The left side panel of a floor scrubber's body, 400 a year. Datum: floor under the machine's centre, front toward −y, left +x.

- Outer surface, shared with its neighbours, with rounded rear corners:

| Height | Half width | Rear face y |
|---|---|---|
| 330 | 311 | 349 |
| 630 | 296 | 346 |
| 950 | 265 | 339 |
| 1,120 | 236 | 292 |

- Front panel: meets it edge to edge at y = −200; the joint must disappear.
- Rear door: its edge is at x = 169.
- Cap above: along a plane through y = −348, z = 797, rising 26° to the rear.
- Lower edge at z = 272; a lidar looks out beneath.
- Ultrasonic sensor: barrel 19.8 mm, on the rear face at x = 200, z = 330.
- Cooling air: at least 70 cm² of inlet, filled by foam strip 20 mm wide and 4 mm thick.
- Cleaned with detergent.

A large, thin, curved panel at 400 a year suits vacuum forming: one single-sided tool, 5 mm ABS sheet, which thins to about 4 mm as it is drawn, then trimming on a router.

The panel runs from the front seam round the rear corner to the door, an L in plan. It narrows upward and has no undercut, so it leaves the tool in one piece. Ending it at the door puts its one upright gap, 1 mm, where the body has to open anyway.

The front edge stops 0.2 mm short of the seam for a plastic weld that is dressed flush. The top is trimmed 1 mm under the cap's plane.

The air inlet is one slanted slot, 20 mm wide to suit the foam and 402 mm long overall: about 79 cm². As the wall is 4 mm thick, the foam fills it flush. The sensor's hole is 20 mm, square to the surface, so its barrel drops in with 0.2 mm of play.

The part in build123d (millimetres):

```python
"""Left flank."""

import functools
import math
from bisect import bisect
from build123d import *

WALL = 4
BODY_HALF, BODY_REAR, BODY_LOW = 311, 349, 272
BODY_ROWS = [(230, BODY_HALF, -386, BODY_REAR, 6.2, 4.6), (330, BODY_HALF, -382, BODY_REAR, 6, 4.5), (450, 307, -375, 348, 5.4, 4.1),
             (630, 296, -363, 346, 4.3, 3.7), (800, 282, -348, 343, 3, 3.4), (950, 265, -333, 339, 2.55, 3.2), (1020, 255, -324, 334, 2.45, 3.1),
             (1070, 246, -318, 319, 2.4, 3), (1120, 236, -311, 292, 2.3, 2.9), (1220, 215, -298, 234, 2.2, 2.7)]
SEAM_Y, WELD_GAP, DOOR_HALF, COVER_GAP = -200, 0.2, 170, 1  # the white body is welded from three formed panels
CAP_LOW, CAP_FRONT, CAP_SLOPE = 797, -348, 26
SONAR_HOLE = 20
REAR_SONAR_X, REAR_SONAR_Z = 200, 330
VENT_FROM, VENT_TO, VENT_W = (42, 590), (225, 925), 20  # y and z of the slanted cooling vent in each flank
X, Y, Z = Vector(1, 0, 0), Vector(0, 1, 0), Vector(0, 0, 1)
SIDES = (1, -1)
CUT = Mode.SUBTRACT


def place(point, z=Z, x=None):
    """The place at a point with its z axis along z."""
    z = Vector(z).normalized()
    x = Vector(x) if x is not None else Y if abs(z.X) > 0.7 else X
    return Plane(point, x_dir=x - z * z.dot(x), z_dir=z).location


PARTING = Plane((0, CAP_FRONT, CAP_LOW), x_dir=X, z_dir=Z.rotate(Axis.X, CAP_SLOPE))
ROUND = [math.radians(a) for a in (*range(0, 130, 10), 129, 136, 141, 145, *range(148, 163, 2), 165, 169, 174, 180)]
ROUND += [2 * math.pi - a for a in ROUND[-2:0:-1]]


def eased(rows, x):
    """The row at x, on curves through the given rows that never overshoot them."""
    k = min(max(bisect([r[0] for r in rows], x) - 1, 0), len(rows) - 2)
    rate = lambda i: [(v - u) / (rows[i + 1][0] - rows[i][0]) for u, v in zip(rows[i], rows[i + 1])]
    slope = lambda i: rate(0) if i == 0 else rate(i - 1) if i == len(rows) - 1 else [2 * p * q / (p + q) if p * q > 0 else 0 for p, q in zip(rate(i - 1), rate(i))]
    h = rows[k + 1][0] - rows[k][0]
    t = (x - rows[k][0]) / h
    return [(1 + 2 * t) * (1 - t) ** 2 * a + t * (1 - t) ** 2 * h * p + t * t * (3 - 2 * t) * b + t * t * (t - 1) * h * q
            for a, b, p, q in zip(rows[k], rows[k + 1], slope(k), slope(k + 1))][1:]


def plan(bearing, z, half, front, rear, n_front, n_rear):
    """A point of a rounded outline; bearing 0 is the rear."""
    s, c = math.sin(bearing), math.cos(bearing)
    n = n_front if c < 0 else n_rear
    r = (abs(s) ** n + abs(c) ** n) ** (-1 / n)
    return Vector(half * r * s, (front + rear) / 2 + (rear - front) / 2 * r * c, z)


def skin(bearing, z):
    """A point of the body's outside."""
    return plan(bearing, z, *eased(BODY_ROWS, z))


def normal(rib, bearing, s):
    return (rib(bearing, s + 0.002) - rib(bearing, s - 0.002)).cross(rib(bearing + 0.002, s) - rib(bearing - 0.002, s)).normalized()


def on_skin(z, x=None, y=None, side=1, rear=False, rib=skin):
    """The place on the front or the rear at x, or on a flank at y; its z axis points out."""
    half, front, back, n_front, n_rear = eased(BODY_ROWS, z)
    other = lambda v, n: (1 - abs(v) ** n) ** (1 / n)
    if y is None:
        bearing = math.atan2(x / half, other(x / half, n_rear) if rear else -other(x / half, n_front))
    else:
        v = (2 * y - front - back) / (back - front)
        bearing = math.atan2(side * other(v, n_rear if v > 0 else n_front), v)
    return place(rib(bearing, z), normal(rib, bearing, z), X if y is None else Z)


def ring(points):
    return Wire([Edge.make_spline(points, periodic=True, parameters=[*ROUND, 2 * math.pi])])


def lofted(rib, bands, wall):
    """A solid of lofted bands: rib(bearing, s) runs up its outside, and each band lists its s. With wall, the room inside it."""
    @functools.cache
    def hoop(s):
        points = [rib(b, s) - normal(rib, b, s) * wall if wall else rib(b, s) for b in ROUND]
        if s in (bands[0][0], bands[-1][-1]):
            level = sum(p.Z for p in points) / len(points)
            points = [Vector(p.X, p.Y, level) for p in points]
        return ring(points)
    faces = [face for band in bands for face in Shell.make_loft([hoop(s) for s in band]).faces()]
    return Solid(Shell([Face(hoop(bands[0][0])), *faces, Face(hoop(bands[-1][-1]))])).fix()


@functools.cache
def body_skin(wall=0):
    return lofted(skin, [range(BODY_LOW - 32, 1160, 45)], wall)


def body_panel(x_from, x_to, y_from, y_to):
    """The part of the white body's wall that lies between these bounds."""
    with BuildPart() as panel:
        with Locations((x_from, y_from, BODY_LOW)):
            Box(x_to - x_from, y_to - y_from, 860, align=Align.MIN)
        split(bisect_by=PARTING.offset(-COVER_GAP), keep=Keep.BOTTOM)
        add(body_skin(), mode=Mode.INTERSECT)
        add(body_skin(WALL), mode=CUT)
    return panel.part


REAR_SONARS = [on_skin(REAR_SONAR_Z, x=side * REAR_SONAR_X, rear=True) for side in SIDES]  # they watch the way back to the dock


def vent_slot():
    with BuildSketch(Plane.YZ) as slot:
        middle = (Vector(VENT_FROM) + Vector(VENT_TO)) / 2
        SlotCenterPoint(middle, VENT_TO, VENT_W)
    return slot.sketch


@functools.cache
def flank_wall():
    return body_panel(DOOR_HALF, 400, SEAM_Y + WELD_GAP, 400)


side = 1

with BuildPart() as flank:
    add(flank_wall())
    extrude(vent_slot(), 400, mode=CUT)
    with Locations(REAR_SONARS[0]):
        Hole(SONAR_HOLE / 2, 10)
    if side < 0:
        mirror(about=Plane.YZ, mode=Mode.REPLACE)

result = flank.part
```
